- Half of a small surface float that carries the radio of a submerged pool robot.
- Inside: a radio board of 48 x 24 x 1.6 mm, lying in the joint between the halves. Its long edge toward the tether has a notch in the middle, 10 mm long and 1.6 mm deep, for the tether's collar, which reaches in to 10.6 mm from the float's long axis.
- A 5 mm tether enters at the middle of one long side, in the plane of the joint. A collar on it, 9 mm across, bears on the inside of the wall and is bedded in resin. Someone may pull on the float with 200 N.
- The tether floats; its 14 g connector hangs below and keeps the entry side down. The antenna is on the board's opposite edge and must stay above water.
- The whole float should displace at least 45 cm³.
- Sun, treated water, knocks on the pool's edge; shut for life.
- 40,000 halves a year, two per float.

Both halves can be the same piece, so one mould makes the whole float. Turned over about the tether's axis, the pin at one end meets the hole at the other: 1.8 mm in 1.9 mm.

The two form a capsule 32 mm across and 86 mm long, which displaces about 63 cm³. The wall is 2.6 mm of ASA, which stands the sun and welds to itself for good.

The board lies in the joint, with half its thickness let into the end ribs of each half and 0.15 mm of play round it. A 1.6 mm board may come 0.16 mm thicker, and in pockets of 0.8 mm it would then hold the joint open where it must weld tight. So the pockets are 0.9 mm deep in each half, which leaves even the thickest board 0.04 mm. Its plane stands upright when the connector hangs below, which lifts the antenna's edge.

Each half has half of the 5.1 mm hole for the tether. The collar overlaps that hole by about 43 mm², so 200 N press on the wall with 4.6 MPa. Bending is worse: taken as a ring of 14.7 mm radius, held opposite the tether, the wall between the end ribs bears 200 x 14.7 / π = 936 N mm at the joint. Less the hole, 41 mm of 2.6 mm wall then see about 20 MPa, and ASA yields at about 45. A wall of 1.6 mm round the same inside would see about 52 MPa and not bear the pull. The mould parts at the joint face and needs no slides.

The part in FreeCAD (millimetres):

```python
"""Float half, with the joint at z = 0. The other half is the same piece turned about the tether, which enters along x from the -x side.
Afloat, x points up: the connector hangs under it as a keel, and the antenna on the board's far edge stands clear of the water."""

import math
import FreeCAD as App
import Part
from FreeCAD import Vector

SIDES = (1, -1)
RIB_ROOT = 0.6
BOARD_T = 1.6
FLOAT_R, FLOAT_L, FLOAT_WALL, FLOAT_PIN_Y, RADIO = 16, 86, 2.6, 39, (48, 24)  # the wall bears a pull of 200 N on the tether


def post(d, x, y, z0, z1, draft=0.6):
    """An upright pin or boss, d across at z0, that grows by its draft toward z1."""
    h = z1 - z0
    return Part.makeCone(d / 2, d / 2 + h * math.tan(math.radians(draft)), h, Vector(x, y, z0))


def oblong(w, l, r, x, y, z):
    """A flat wire at height z, w by l about (x, y), with corners of radius r."""
    arcs = [Part.makeCircle(r, Vector(x + a * (w / 2 - r), y + b * (l / 2 - r), z), Vector(0, 0, 1), start, start + 90)
            for a, b, start in ((1, 1, 0), (-1, 1, 90), (-1, -1, 180), (1, -1, 270))]
    edges = []
    for arc, following in zip(arcs, arcs[1:] + arcs[:1]):
        edges += [arc, Part.makeLine(arc.Vertexes[-1].Point, following.Vertexes[0].Point)]
    return Part.Wire(edges)


def upright(w, l, r, x, y, z0, z1, draft):
    """An oblong, set at z0 and carried to z1; it narrows on the way by its draft."""
    lean = abs(z1 - z0) * math.tan(math.radians(draft))
    ends = [oblong(w - 2 * k, l - 2 * k, r - k, x, y, z) for z, k in ((z0, 0), (z1, lean))]
    return Part.makeLoft(ends, True, True)


def rib(x0, x1, y, z0, z1, t):
    """A drafted rib along x from x0 to x1, t thick at its root z0."""
    lean = abs(z1 - z0) * math.tan(math.radians(0.6))
    ends = []
    for z, k in ((z0, 0), (z1, lean)):
        a, b, h = x0 + k, x1 - k, t / 2 - k
        ends.append(Part.makePolygon([Vector(b, y - h, z), Vector(b, y + h, z), Vector(a, y + h, z),
                                      Vector(a, y - h, z), Vector(b, y - h, z)]))
    return Part.makeLoft(ends, True, True)


def capsule(r):
    straight = FLOAT_L / 2 - FLOAT_R
    end = straight + r
    round_r = r - 3
    shoulder = end - round_r
    mid = round_r * math.sqrt(0.5)
    profile = Part.Wire([
        Part.makeLine(Vector(0, -end, 0), Vector(3, -end, 0)),
        Part.Arc(Vector(3, -end, 0), Vector(3 + mid, -shoulder - mid, 0), Vector(r, -shoulder, 0)).toShape(),
        Part.makeLine(Vector(r, -shoulder, 0), Vector(r, shoulder, 0)),
        Part.Arc(Vector(r, shoulder, 0), Vector(3 + mid, shoulder + mid, 0), Vector(3, end, 0)).toShape(),
        Part.makeLine(Vector(3, end, 0), Vector(0, end, 0)),
        Part.makeLine(Vector(0, end, 0), Vector(0, -end, 0)),
    ])
    return Part.Face(profile).revolve(Vector(0, 0, 0), Vector(0, 1, 0), 360)


(length, width), inside = RADIO, capsule(FLOAT_R - 2)
half = capsule(FLOAT_R)
half = half.cut(capsule(FLOAT_R - FLOAT_WALL))
half = half.cut(Part.makeBox(40, 100, 20, Vector(-20, -50, -20)))
half = half.cut(upright(7, 18, 1.5, 6.5, 0, FLOAT_R, 9, 2).cut(capsule(FLOAT_R - 0.4)))  # a sunk field
for s in SIDES:
    half = half.cut(post(1.8, 0, s * 29, FLOAT_R - 0.5, FLOAT_R + 1, 20))

rib_y = length / 2 - 0.1
half = half.multiFuse([rib(-15, 15, s * rib_y, FLOAT_R, 0, 1.8).common(inside) for s in SIDES]).removeSplitter()
# the roots of the ribs, along the wall
roots = [e for e in half.Edges if abs(abs(e.CenterOfMass.y) - rib_y) < 1.2 and e.BoundBox.ZMax > 1]
half = half.makeFillet(RIB_ROOT, roots)

half = half.cut(Part.makeBox(width + 0.3, length + 0.3, BOARD_T / 2 + 1.1, Vector(-width / 2 - 0.15, -length / 2 - 0.15, -1)))  # the radio board lies between the halves, and may come 0.16 thicker
half = half.cut(Part.makeCylinder(5.1 / 2, 9, Vector(-20, 0, 0), Vector(1, 0, 0)))
half = half.multiFuse([post(4, 0, s * FLOAT_PIN_Y, 0, 12).common(inside) for s in SIDES]).removeSplitter()
half = half.fuse(Part.makeCylinder(1.8 / 2, 2.5, Vector(0, FLOAT_PIN_Y, -2))).removeSplitter()
half = half.cut(Part.makeCylinder(1.9 / 2, 2.5, Vector(0, -FLOAT_PIN_Y, 0)))

result = half.removeSplitter()
Part.show(result)
```
